This plate closes the top of a vial clamp's round housing, carries the clamp's gearmotor and hangs the whole head from a lift arm.

Datum: clamp axis, heights above the bench with the head down, mm.

- Housing: outside radius 31, bore 50 H7, top at 284; M3 threads on radius 28 at 130°, 230° and 335°.
- A ring gear, 35 across inside its teeth, turns in the housing below 280; pinions 10 across, on the motor's shaft and the hand spindle, mesh with it.
- Gearmotor at (-13.5, 0): 20 across, 50 long, 7 mm boss 2 high, 4 mm shaft down to 275, M2.5 threads at y = ±7.5. The cover's roof is at 335.
- A 6 mm hand spindle turns at (13.5, 0).
- Arm, underside at 290: M3 screws at (6, 13) and (6, 20.5), 3 mm pins at (1.5, 26.5) and (11, 16.5).
- A thin lead passes up the axis, in a nylon snap bush for a 6 mm hole; the bush's flange, 8 across and 1 thick, lies under the plate.
- Pull of up to 220 N; motor torque 0.3 N m.
- 300 a year.

The gear mesh depends on where motor and spindle stand about the clamp's axis, so the plate centres itself: a turned spigot, 49.96 mm across and 3.5 mm long, enters the housing's bore. Turning cuts it true with the flange, in 6061.

The motor is the tight spot. Standing on the plate's top at 290 it would reach 340, through the roof. I sink it in a pocket to 283.5, so it ends at 333.5 with 1.5 mm to spare. That leaves a 3 mm floor, with 1.2 mm counterbores from below that keep the two M2.5 button heads, 1.4 mm high, 0.3 mm clear of the gear. Cap heads, 2.5 mm high, would reach it.

The spindle runs in a reamed 6.05 mm hole through the full 9.5 mm, long enough to keep it upright. The arm's pins are pressed into reamed holes, so the head goes back in the same place. A 6 mm hole on the axis takes the lead's bush, and the pocket runs on round it, so that the bush has only the 3 mm floor to pass. Its flange hangs down to 279.5, but in the middle of the ring gear, 4.5 mm clear of the pinions.

The part in FreeCAD (millimetres):

```python
"""Motor plate. The motor is sunk in it, and so stands clear of the cover's roof."""

from math import cos, radians, sin
import FreeCAD as App
import Part
from FreeCAD import Vector

UP = Vector(0, 0, 1)
DOWN = Vector(0, 0, -1)
CLEAR = {2: 2.4, 2.5: 2.9, 3: 3.4, 4: 4.5, 5: 5.5, 6: 6.6}
DOWEL_HOLE, SLIP_HOLE, LEAD_IN = {2: 1.98, 3: 2.98, 4: 3.98, 6: 5.98}, {3: 3.05, 4: 4.05, 6: 6.05}, 0.4  # reamed, for ISO 2338 pins that are pressed in and that slip in


def polar(radius, angle):
    return radius * cos(radians(angle)), radius * sin(radians(angle))


def level(points, z):
    return [Vector(x, y, z) for x, y in points]


SLOT_X = 6
ARM_PINS = [(1.5, 26.5), (11, 16.5)]
ARM_Z = 290
ARM_SCREWS = [(SLOT_X, 13), (SLOT_X, 20.5)]
HOUSING_R = 31
CLAMP_MODULE, RING_TEETH, CLAMP_TEETH = 0.5, 72, 18
CLAMP_MOTOR_X = -CLAMP_MODULE * (RING_TEETH - CLAMP_TEETH) / 2
CLAMP_MOTOR_SIZE = (20, 50)
CLAMP_MOTOR_Z = 283.5
LID_Z = 280.5
LID_SEAT = 1.2
RELEASE_AT = (-CLAMP_MOTOR_X, 0)
RELEASE_D = 6
LID_SCREWS, CLAMP_MOTOR_SCREWS = [polar(28, angle) for angle in (130, 230, 335)], [(CLAMP_MOTOR_X, y) for y in (-7.5, 7.5)]


def rods(starts, d, length, way=UP):
    return [Part.makeCylinder(d / 2, length, start, way) for start in starts]


def cones(starts, d0, d1, length, way=UP):
    return [Part.makeCone(d0 / 2, d1 / 2, length, start, way) for start in starts]


def holes(shape, mouths, d, depth, way=DOWN):
    return shape.cut(rods(mouths, d, depth, way))


def counterbored(shape, mouths, size, depth, seat, way=DOWN):
    shape = holes(shape, mouths, CLEAR[size], depth, way)
    return holes(shape, mouths, {2.5: 5, 3: 6.5, 4: 8}[size], seat, way)


def led_in(shape, mouths, d, depth, way=DOWN, lead=LEAD_IN):
    """Holes with a chamfer at the mouth, for what is put in blind."""
    shape = holes(shape, mouths, d, depth, way)
    return shape.cut(cones(mouths, d + 2 * lead, d, lead, way))


def turned(profile):
    """A section of (radius, z) corners, revolved about z."""
    points = [Vector(r, 0, z) for r, z in profile]
    section = Part.Face(Part.makePolygon(points + points[:1]))
    return section.revolve(Vector(0, 0, 0), UP, 360)


MOTOR_PLATE = [(3, LID_Z), (24.6, LID_Z), (24.98, LID_Z + 0.4), (24.98, 284), (HOUSING_R, 284), (HOUSING_R, ARM_Z), (3, ARM_Z)]


def motor_pocket(z, depth):
    middle = Part.makeCylinder(4.5, depth, Vector(0, 0, z))
    motor = Part.makeCylinder(CLAMP_MOTOR_SIZE[0] / 2 + 0.3, depth, Vector(CLAMP_MOTOR_X, 0, z))
    return middle.fuse(motor).removeSplitter()


t = ARM_Z - LID_Z
plate = turned(MOTOR_PLATE)
plate = plate.cut(motor_pocket(CLAMP_MOTOR_Z, ARM_Z - CLAMP_MOTOR_Z))
plate = holes(plate, level(LID_SCREWS, ARM_Z), CLEAR[3], 6)
plate = holes(plate, level(ARM_SCREWS, ARM_Z), 3, t)
plate = holes(plate, level(ARM_PINS, ARM_Z), DOWEL_HOLE[3], 4.5)
plate = holes(plate, [Vector(CLAMP_MOTOR_X, 0, ARM_Z)], 7.1, t)
plate = led_in(plate, level([RELEASE_AT], ARM_Z), SLIP_HOLE[RELEASE_D], t)
plate = counterbored(plate, level(CLAMP_MOTOR_SCREWS, LID_Z), 2.5, t, LID_SEAT, UP)

result = plate.removeSplitter()
Part.show(result)
```
